To sink itself, a float melts a nylon screw inside a heated brass block. This part holds the block above the hull's cold bottom cap. Datum: centre of the cap's inner face, in mm.

- The block is a hexagon, 13 across flats. Its top face lies 36 above the cap. An M6 heater screws into it from above and can clamp up to 1.5 of metal.
- The cap offers M3 threads at (±26, 0).
- All round stands a ballast ring with a bore of 66. A nut, 13 across flats, sits at (13, 20).
- The block reaches at least 220 °C, at most 260 °C, while the cap may be at 5 °C. As little heat as possible should flow between them.
- As the screw lets go, a spring pushes the block upwards with 43 N.
- One per float, so 1,500 a year.

Heat matters more here than strength. Stainless 304 conducts poorly for a metal and stands 260 °C, so the part is a thin strip of it, 0.91 mm thick and 16 wide, laser cut and bent four times into a hat.

The hat stands 36 high inside, with 32 between its legs, so the legs stay well clear of the block. The heater passes through a 6.6 mm hole in the top and clamps strip and block together.

Each leg has a window of 11 × 26 mm, which leaves two strands 2.5 wide. With 215 K across that length, four strands carry about 1.2 W; whole legs would carry 3.9 W. The spring's 43 N pulls on them with 5 MPa and bends the top beside the block to about 90 MPa (21.5 N at 9.5 mm).

The feet end at 63 overall with rounded corners, which fits inside the ballast ring. Their 3.4 mm holes take the M3 screws.

The model, in FreeCAD:

```python
"""Heater bridge. Thin stainless with a window in each leg, so that little of the heat reaches the cap and the sea."""

import FreeCAD as App
import Part
from FreeCAD import Vector

SIDES = (1, -1)
M3_CLEAR = 3.4
SPIGOT_L = 15
CAP_FLANGE = 4
CAP_H = CAP_FLANGE + SPIGOT_L
RECESS_DEPTH = 11
STOPPER_NOSE_L = 6
SPRING_FITTED = 18
COUPLER_HEX_L = 20
BRIDGE_T, BRIDGE_W, BRIDGE_SPAN, BRIDGE_L, BRIDGE_SCREW_X = 0.91, 16, 32, 63, 26
LEG_WINDOW_W, LEG_WINDOW_H = 11, 26
BEND_R, HEATER_CLEAR, FOOT_CORNER_R = 1.6, 6.6, 2
Z_SPRING = RECESS_DEPTH + STOPPER_NOSE_L
Z_COUPLER = Z_SPRING + SPRING_FITTED
BRIDGE_H = Z_COUPLER + COUPLER_HEX_L - CAP_H
CAP_M3_HOLES = [(s * BRIDGE_SCREW_X, 0) for s in SIDES]


def hat_section(span, height, length, thickness):
    """A bent strip with two feet on y = 0; span and height are inside sizes."""
    inner, outer = span / 2, span / 2 + thickness
    half = [
        (inner, height, BEND_R),
        (inner, 0, BEND_R + thickness),
        (length / 2, 0, 0),
        (length / 2, thickness, 0),
        (outer, thickness, BEND_R),
        (outer, height + thickness, BEND_R + thickness),
    ]
    corners = half + [(-x, y, r) for x, y, r in reversed(half)]
    points = [Vector(x, y, 0) for x, y, r in corners]
    ends, arcs = [], []
    for i, (x, y, radius) in enumerate(corners):
        p = points[i]
        if radius == 0:
            ends.append((p, p))
            arcs.append(None)
            continue
        back = (points[i - 1] - p).normalize() * radius
        ahead = (points[(i + 1) % len(points)] - p).normalize() * radius
        center = p + back + ahead
        middle = center + (p - center).normalize() * radius
        ends.append((p + back, p + ahead))
        arcs.append(Part.Arc(p + back, middle, p + ahead).toShape())
    edges = []
    for i, arc in enumerate(arcs):
        edges.append(Part.LineSegment(ends[i - 1][1], ends[i][0]).toShape())
        if arc:
            edges.append(arc)
    return Part.Face(Part.Wire(edges))


hat = hat_section(BRIDGE_SPAN, BRIDGE_H, BRIDGE_L, BRIDGE_T)
hat.rotate(Vector(0, 0, 0), Vector(1, 0, 0), 90)
hat.translate(Vector(0, -BRIDGE_W / 2, 0))
bridge = hat.extrude(Vector(0, BRIDGE_W, 0))

foot_corners = [
    e for e in bridge.Edges
    if abs(e.CenterOfMass.x) > BRIDGE_L / 2 - 0.01 and abs(e.CenterOfMass.y) > BRIDGE_W / 2 - 0.01
]
bridge = bridge.makeFillet(FOOT_CORNER_R, foot_corners)

cuts = [Part.makeCylinder(M3_CLEAR / 2, BRIDGE_T + 2, Vector(x, y, -1)) for x, y in CAP_M3_HOLES]
cuts.append(Part.makeCylinder(HEATER_CLEAR / 2, BRIDGE_H + BRIDGE_T + 2, Vector(0, 0, -1)))
cuts.append(Part.makeBox(
    BRIDGE_L, LEG_WINDOW_W, LEG_WINDOW_H,
    Vector(-BRIDGE_L / 2, -LEG_WINDOW_W / 2, (BRIDGE_H + BRIDGE_T - LEG_WINDOW_H) / 2),
))
for tool in cuts:
    bridge = bridge.cut(tool)

result = bridge
Part.show(result)
```
